In a robot's forearm a servo motor hangs under a plate, with its shaft pointing up into a belt pulley. A brake stands above the pulley, on the same plate. Datum: the motor axis, x along the forearm, 6° off the belt's line.

- Motor: 60 mm square flange, 50 mm pilot, four M5 screws from below on a 70 mm circle at 45°.
- Three pillars, 14 mm across, carry the plate at (−44, −10), (−44, 20) and (44, 17), with M5 screws from above.
- The plate must slide at least 2 mm each way along x to tension the belt.
- Brake: three M4 spacers, 10 mm across, at (−31, 0) and (17.8, ±25.4).
- A second motor's flank lies at y −34.5.
- Peak belt pull is 150 N; brake torque is 1.5 N·m. Closed, dry room.
- 300 a year.

Flat, with holes, and 300 a year: laser-cut steel, tapped and zinc plated. At 5 mm thick the M5 threads have one diameter of engagement, so the motor's screws need no nuts on the side where the pulley runs.

The motor's pilot sits in a 50.3 mm hole. The three feet are slots, 5.5 mm wide with 5 mm between centres, which gives 2.5 mm of travel each way along x.

The outline is 110 × 62 mm. Its edge at y −31 stays 3.5 mm off the neighbouring motor, and sliding along x doesn't change that. On the +x side the plate is cut back to a single ear for the one pillar there.

The brake's two threads at x 17.8 lie close to the motor's, with about 2.5 mm of steel between them. That is enough for 1.5 N·m, which puts only 1.5 / 0.031 / 3 = 16 N on each spacer.

The model, in FreeCAD:

```python
"""Lift motor plate."""

import math
import FreeCAD as App
import Part
from FreeCAD import Vector

CLEAR = {3: 3.4, 4: 4.5, 5: 5.5}


def circle_of(d, count, start=0):
    return [(d / 2 * math.cos(a), d / 2 * math.sin(a)) for a in (math.radians(start + 360 * k / count) for k in range(count))]


MOTOR_PILOT = 50
MOTOR_SCREWS = circle_of(70, 4, 45)
MOTOR_PLATE_T = 5
SLOT = 5
LIFT_FEET = [(-44, -10), (-44, 20), (44, 17)]
LIFT_PLATE = [(-55, -19, 6), (-31, -31, 6), (31, -31, 4), (31, 8, 4), (55, 8, 6), (55, 28, 6), (31, 31, 20), (-31, 31, 20), (-55, 29, 6)]
BRAKE_FEET = [circle_of(62, 1, angle)[0] for angle in (180, -55, 55)]
MOTOR_HOLES = (MOTOR_SCREWS, 5)  # motor screws, threaded
BRAKE_FOOT_HOLES = (BRAKE_FEET, 4)  # brake spacers, threaded


def rounding(before, corner, after, radius):
    """Where an arc of that radius leaves the first leg of a corner, its middle, and where it meets the second."""
    u, v = (before - corner).normalize(), (after - corner).normalize()
    half = math.acos(u.dot(v)) / 2
    leg = radius / math.tan(half)
    return corner + u * leg, corner + (u + v).normalize() * (radius / math.sin(half) - radius), corner + v * leg


def outline(corners):
    """The face inside rounded corners."""
    points = [Vector(x, y, 0) for x, y, r in corners]
    arcs = [rounding(a, p, b, c[2]) for a, p, b, c in zip(points[-1:] + points[:-1], points, points[1:] + points[:1], corners)]
    edges = []
    for arc, following in zip(arcs, arcs[1:] + arcs[:1]):
        edges.append(Part.Arc(*arc).toShape())
        edges.append(Part.LineSegment(arc[2], following[0]).toShape())
    return Part.Face(Part.Wire(edges))


def slot(x, y, length, width):
    """A slot along x, its length taken between the centres of its ends."""
    a, r = length / 2, width / 2
    edges = [
        Part.LineSegment(Vector(x - a, y - r, 0), Vector(x + a, y - r, 0)).toShape(),
        Part.Arc(Vector(x + a, y - r, 0), Vector(x + a + r, y, 0), Vector(x + a, y + r, 0)).toShape(),
        Part.LineSegment(Vector(x + a, y + r, 0), Vector(x - a, y + r, 0)).toShape(),
        Part.Arc(Vector(x - a, y + r, 0), Vector(x - a - r, y, 0), Vector(x - a, y - r, 0)).toShape(),
    ]
    return Part.Face(Part.Wire(edges))


def drill(part, *patterns):
    """Cuts through holes from the part."""
    return part.cut([Part.makeCylinder(d / 2, MOTOR_PLATE_T, Vector(x, y, 0)) for spots, d in patterns for x, y in spots])


def motor_plate_blank(corners, feet):
    """The slots let the motor slide back to tension its belt."""
    up = Vector(0, 0, MOTOR_PLATE_T)
    pilot = Part.makeCylinder(MOTOR_PILOT / 2 + 0.15, MOTOR_PLATE_T)
    slots = [slot(x, y, SLOT, CLEAR[5]).extrude(up) for x, y in feet]
    return outline(corners).extrude(up).cut([pilot] + slots)


result = drill(motor_plate_blank(LIFT_PLATE, LIFT_FEET), MOTOR_HOLES, BRAKE_FOOT_HOLES)
Part.show(result)
```
